The side cover of a grinding wheel's hood is a flat steel plate, 4.76 mm thick, with a round hole of 170 mm diameter opposite the end of the spindle. We need something that closes this hole for good, keeps coolant in, and bulges outward by 30 to 50 mm so that anyone can see where the spindle sits. Nothing touches it from inside, it gets wet all day and the odd knock from a wheel being lifted past, and the yearly number is 200.

A round bulge in thin sheet is a job for spinning: one mandrel is cheap enough for 200 a year, where a pair of press tools would not be. DC01 is soft enough to flow over it, and welds to the cover plate.

The sheet is 1.9 mm thick. The crown is flat in the middle and stands 38 mm proud. A 45-degree flank leads down to the rim, so the sheet is never drawn down a steep wall. The crown's edge is bent to a 20 mm inside radius, which also leaves no sharp edge to catch a knock.

At the foot the sheet turns out again into a flat ring of 200 mm outside diameter. About 9 mm of it lies flat on the plate all round, and the weld there keeps the coolant in. The rim is trimmed after spinning.

CAD program (OpenSCAD, mm):

```openscad
// Hood dome.

$fn = 256;

THIN = 1.9;

line = [[0, 36], [52, 36], [88, 0], [100, 0]];  // underside, (radius, z)
slope = 45;
crown_bend = 20;  // inner radii of the bends
foot_bend = 6;
steps = 16;

// Both skins of a bend share its centre.
crown = line[1] - crown_bend * [tan(slope / 2), 1];
foot = line[2] + (foot_bend + THIN) * [tan(slope / 2), 1];

function arc(centre, r, from, to) =
    [for (k = [0:steps])
        let (a = from + (to - from) * k / steps)
        centre + r * [cos(a), sin(a)]];

module profile() {
    polygon(concat(
        [line[0]],
        arc(crown, crown_bend, 90, 90 - slope),
        arc(foot, foot_bend + THIN, 270 - slope, 270),
        [line[3], line[3] + [0, THIN]],
        arc(foot, foot_bend, 270, 270 - slope),
        arc(crown, crown_bend + THIN, 90 - slope, 90),
        [line[0] + [0, THIN]]
    ));
}

rotate_extrude() profile();
```
